A DN40 quarter-turn valve is worked by hand through this part, which must also show whether the valve is open and stop it at both ends of its 90°. The valve's stem is 14 mm in diameter; 49 mm above the pipe axis it steps to two flats 8 mm apart, and an M10 nut and spring washer clamp down on that step. A fixed lug 8 mm wide stands beside the stem, 11 to 17 mm from its axis and 3.5 mm above the step. The valve's outside is 35.5 mm in radius round the pipe. A hand pushes with up to 150 N through a plastic sleeve 1.6 mm thick. A wall stands 200 mm from the stem's axis. It works in damp plant rooms, and 10,000 a year are wanted.

I stamp and bend it from 4 mm S355 steel, then zinc plate it against the damp. The strip is 20 mm wide. With 150 N at the tip, the moment beside the hub is 150 N × 145 mm = 22 N·m, and the strip's section modulus of 267 mm³ makes that 82 MPa.

With its sleeve it reaches 163 mm from the stem, which clears the wall by 37 mm. It lies along the pipe when open and across it when shut.

Left flat, it would pass only 13.5 mm above the valve, too little for fingers. A 60° crank lifts the arm 20.5 mm, and the arm then rises at 4.5°. The bends have a 6 mm inside radius and start clear of the hub's hole.

The hole matches the stem's flats. Two ears cut in the same blank meet the lug, one at open and one at shut, so the stops cost no extra parts.

The part in FreeCAD (millimetres):

```python
"""Lever, as it stands when open. Its origin is on the stem's axis at the step, 49 mm above the pipe axis; the pipe runs along x, and the lug is toward +y."""

from math import cos, radians, sin, tan
import FreeCAD as App
import Part
from FreeCAD import Vector

STOP_W = 8
STOP_Y = (11, 17)
STEM_D = 14
STEM_FLATS = 8
LEVER_T = 4
LEVER_W = 20
LEVER_BEND_R = 6
CRANK_X = 22
CRANK_RISE = 20.5
CRANK = 60
RISE = 4.5
REACH = 163
GRIP_T = 1.6


def outline(points, height):
    """A polygon extruded from the XY plane; a third number rounds that corner."""
    corners = [Vector(p[0], p[1], 0) for p in points]
    body = Part.Face(Part.makePolygon(corners + corners[:1])).extrude(Vector(0, 0, height))
    for x, y, *radius in points:
        if radius:
            corner = Vector(x, y, height / 2)
            edge = min(body.Edges, key=lambda e: e.CenterOfMass.distanceToPoint(corner))
            body = body.makeFillet(radius[0], [edge])
    return body


def rounded_path(points, radius):
    """An open wire through the points, with its inner corners rounded."""
    edges = []
    start = points[0]
    for before, corner, after in zip(points, points[1:], points[2:]):
        u = (before - corner).normalize()
        v = (after - corner).normalize()
        half = u.getAngle(v) / 2
        arc_start = corner + u * (radius / tan(half))
        arc_mid = corner + (u + v).normalize() * (radius / sin(half) - radius)
        arc_end = corner + v * (radius / tan(half))
        edges.append(Part.LineSegment(start, arc_start).toShape())
        edges.append(Part.Arc(arc_start, arc_mid, arc_end).toShape())
        start = arc_end
    edges.append(Part.LineSegment(start, points[-1]).toShape())
    return Part.Wire(edges)


KNEE = Vector(CRANK_X + CRANK_RISE / tan(radians(CRANK)), 0, LEVER_T / 2 + CRANK_RISE)
ARM = (REACH - GRIP_T - KNEE.x) / cos(radians(RISE))
ARM_DIR = Vector(cos(radians(RISE)), 0, sin(radians(RISE)))
ARM_NORMAL = Vector(-sin(radians(RISE)), 0, cos(radians(RISE)))
HUB_X, HUB_EDGE = 16, STOP_Y[0] - 0.4
LEVER_HUB = [(HUB_X - 2, LEVER_W / 2, 2), (9, STOP_Y[1] - 0.5, 2), (STOP_W / 2, STOP_Y[1] - 0.5, 1.5), (STOP_W / 2, HUB_EDGE), (-HUB_EDGE, HUB_EDGE, HUB_EDGE), (-HUB_EDGE, -STOP_W / 2),
             (-19, -STOP_W / 2, 1.5), (-19, -10, 3), (-6, -12.5, 5), (8, -12.5, 5), (HUB_X - 2, -LEVER_W / 2, 2)]

tip = KNEE + ARM_DIR * (ARM - LEVER_W / 2)
path = rounded_path(
    [Vector(HUB_X, 0, LEVER_T / 2), Vector(CRANK_X, 0, LEVER_T / 2), KNEE, tip],
    LEVER_BEND_R + LEVER_T / 2,
)

hub = outline([(HUB_X, LEVER_W / 2), *LEVER_HUB, (HUB_X, -LEVER_W / 2)], LEVER_T)

section = Part.makePolygon([
    Vector(HUB_X, -LEVER_W / 2, 0),
    Vector(HUB_X, LEVER_W / 2, 0),
    Vector(HUB_X, LEVER_W / 2, LEVER_T),
    Vector(HUB_X, -LEVER_W / 2, LEVER_T),
    Vector(HUB_X, -LEVER_W / 2, 0),
])
arm = path.makePipeShell([section], True, False)

end_centre = tip - ARM_NORMAL * (LEVER_T / 2)
end_side = Vector(0, LEVER_W / 2, 0)
end_wire = Part.Wire([
    Part.Arc(end_centre - end_side, end_centre + ARM_DIR * (LEVER_W / 2), end_centre + end_side).toShape(),
    Part.LineSegment(end_centre + end_side, end_centre - end_side).toShape(),
])
arm_end = Part.Face(end_wire).extrude(ARM_NORMAL * LEVER_T)

stem_hole = Part.makeCylinder(STEM_D / 2 + 0.05, LEVER_T).common(
    Part.makeBox(STEM_FLATS + 0.15, 20, LEVER_T, Vector(-(STEM_FLATS + 0.15) / 2, -10, 0))
)

result = hub.fuse(arm).fuse(arm_end).cut(stem_hole).removeSplitter()
Part.show(result)
```
